A robot's encoders keep their zero positions from a cell on a small circuit board. Once a year the user takes the board out of the arm's rear plate, with the power on, and changes the cell. This part closes the opening and carries the board.

Positions are from the middle of the opening, (height, across):
- opening 58 × 88, corners R4, in a flat plate
- M3 threads right through the plate at (±33, ±47.5)
- gasket, 0.8 thick when tightened
- board 54 × 84, with 3.2 mm holes at (±23, ±38) and solder joints on the side toward the door

The board must come out together with the part. Coolant mist reaches the outside and must not creep in along any fastening. Annual need: 300.

A flat sheet does both jobs, so the door is laser cut from 2 mm 5052-H32, tumbled and painted. It measures 74 × 104 mm and overlaps the opening by 8 mm all round, which gives the gasket a seat and the four M3 screws their place.

The board hangs on four standoffs pressed into 4.2 mm holes at (±23, ±38). They are blind, so no thread leads through the door. The plate's four M3 threads do lead inside, so the door's screws go in with thread lock, which fills the threads and keeps the mist out. It must be renewed each time the cell is changed. 5052 is soft enough for standoffs that clinch themselves into the sheet. They are 8 mm long and hold the board 6 mm behind the door, clear of its solder joints.

With four screws out, door and board come away as one, and the cell can be reached while the board's cables stay plugged in.

The part in CadQuery (millimetres):

```python
"""Battery door."""

import cadquery as cq

CLEAR = {3: 3.4, 4: 4.5, 5: 5.5, 6: 6.6, 8: 9, 10: 11}


def pairs(*points):
    return [(x, s * y) for x, y in points for s in ((1, -1) if y else (1,))]


DOOR_THICK = 2
DOOR = (74, 104, 5)  # width, height, corner radius
DOOR_SCREWS = pairs((-33, 47.5), (33, 47.5))
BOARD_HOLES = pairs((-23, 38), (23, 38))
SPACER = (4.2, 8)

width, height, radius = DOOR

result = (
    cq.Workplane("XY")
    .box(width, height, DOOR_THICK, centered=(True, True, False))
    .edges("|Z")
    .fillet(radius)
    .faces(">Z")
    .workplane(origin=(0, 0, DOOR_THICK))
    .pushPoints(DOOR_SCREWS)
    .hole(CLEAR[3])
    .faces(">Z")
    .workplane(origin=(0, 0, DOOR_THICK))
    .pushPoints(BOARD_HOLES)
    .hole(SPACER[0])
)
```
